- Fixed under a flat shelf, at the right of a drawer, this part holds the drawer's tail down and ends its travel.
- Datum: frame's front edge, shelf's underside (the ceiling), inner face of the frame's side.
- Shut drawer: front wall from 3 to 4 mm behind the edge. Its tail plate's front face is at 362.5 mm and must stop after 357.5 mm of travel.
- Tail plate: top edge 1.2 mm below the ceiling, ending 3.7 mm from the side. From 18.4 mm down it widens to 0.7 mm from the side.
- Everything else on the drawer passes 5.9 mm or more below the ceiling, but for its boxes: they stand 44.9 mm below the ceiling and are up to 41.4 mm high, so they reach to 3.5 mm below it.
- Rear panel: at 364 mm.
- In the top bay, joining tools must reach the side 6.5 mm below the ceiling, at 6.5, 18.5, 353.3 and 359.3 mm.
- Load: 50 N forward at the stop, and the tail's upward push.
- -80 to 121 °C, wet cleaning.
- 5,000 a year.

Two jobs meet here: a stop at the front and a long bearing face for the tail. One piece of 0.5 mm 304 sheet does both, laser cut, brushed and bent on the brake.

The lip is 23 mm wide and hangs 3.5 mm below the ceiling. It catches 2.3 mm of the tail plate, and the rest of the drawer passes beneath. The tallest boxes have no play there: their tops are level with the lip's edge, so a little frost under them or a lip bent slightly long makes them rub. The lip must be shortened to 3 mm, which gives them 0.5 mm and still catches 1.8 mm of the tail plate. At 50 N its root sees at most 50 x 3.25 / (23 x 0.5² / 6) = 170 MPa. Behind it a flat head, 20 mm long, has room for two spot welds.

The 12 mm leg runs on to 0.5 mm short of the rear panel, so the tail is held down over its whole travel. A slant joins leg and head, so that the tail slides across without catching.

A 16 mm flange keeps the long leg straight. It ends above the tail plate's wide part, and runs only from 24.5 to 344.5 mm, clear of the joining tools.

CAD program (FreeCAD, mm):

```python
"""Right guide. Lies upside down, its stop lip on x = 0 and its flange on y = 0. x = 0 is 4.5 mm behind the frame's front edge. hand: 1 to the right of a drawer, -1 to its left."""

import math

import FreeCAD as App
import Part
from FreeCAD import Vector

THIN = 0.5  # shelves, guides, drawers, dividers and label holders
CORNER_R = 1.5  # corners of blanks that a hand can meet
GUIDE_H = 16
GUIDE_END = 340
GUIDE_L, GUIDE_LEG = 359, 12  # the leg, welded under the shelf above, runs on over the shut drawer's tail
STOP_W, STOP_H, HEAD_L = 24, 3.5, 20  # a lip, its edge level with the tops of boxes 41.4 high, and the flat head behind it, for two spot welds
LEG_OUTLINE = [(HEAD_L, 2 * THIN), (GUIDE_L, 2 * THIN), (GUIDE_L, GUIDE_LEG), (HEAD_L + STOP_W - GUIDE_LEG, GUIDE_LEG), (HEAD_L, STOP_W)]


def angle(foot, height, t):
    """Section of an L that stands on y = 0, its wall from x = 0 to t and its foot out to x = foot."""
    r = 2 * t  # outside of the bend
    outer = r - r * math.sqrt(0.5)
    inner = r - t * math.sqrt(0.5)
    section = [
        Part.LineSegment(Vector(foot, 0, 0), Vector(r, 0, 0)),
        Part.Arc(Vector(r, 0, 0), Vector(outer, outer, 0), Vector(0, r, 0)),
        Part.LineSegment(Vector(0, r, 0), Vector(0, height, 0)),
        Part.LineSegment(Vector(0, height, 0), Vector(t, height, 0)),
        Part.LineSegment(Vector(t, height, 0), Vector(t, r, 0)),
        Part.Arc(Vector(t, r, 0), Vector(inner, inner, 0), Vector(r, t, 0)),
        Part.LineSegment(Vector(r, t, 0), Vector(foot, t, 0)),
        Part.LineSegment(Vector(foot, t, 0), Vector(foot, 0, 0)),
    ]
    return Part.Face(Part.Wire([s.toShape() for s in section]))


hand = 1

# Leg and flange
flange = angle(GUIDE_LEG, GUIDE_H, THIN).extrude(Vector(0, 0, GUIDE_END - HEAD_L))
flange.Placement = App.Placement(Vector(HEAD_L, 0, 0), App.Rotation(Vector(1, 1, 1), 120))  # section in YZ
corners = [e for e in flange.Edges if e.CenterOfMass.z > GUIDE_H - 0.01 and e.Length < 2 * THIN]
flange = flange.makeFillet(CORNER_R, corners)

# Head and stop lip
head = angle(HEAD_L, STOP_H, THIN).extrude(Vector(0, 0, STOP_W - 2 * THIN))
head.Placement = App.Placement(Vector(0, STOP_W, 0), App.Rotation(Vector(1, 0, 0), 90))  # section in XZ
corners = [e for e in head.Edges if e.CenterOfMass.z > STOP_H - 0.01 and e.Length < 2 * THIN]
head = head.makeFillet(CORNER_R, corners)

# The leg's whole length; it widens into the head at a slant, so that the tail plate slides onto it
outline = Part.makePolygon([Vector(x, y, 0) for x, y in LEG_OUTLINE + LEG_OUTLINE[:1]])
leg = Part.Face(outline).extrude(Vector(0, 0, THIN))

guide = flange.multiFuse([head, leg]).removeSplitter()
if hand > 0:
    guide = guide.mirror(Vector(0, 0, 0), Vector(0, 1, 0))

result = guide
Part.show(result)
```
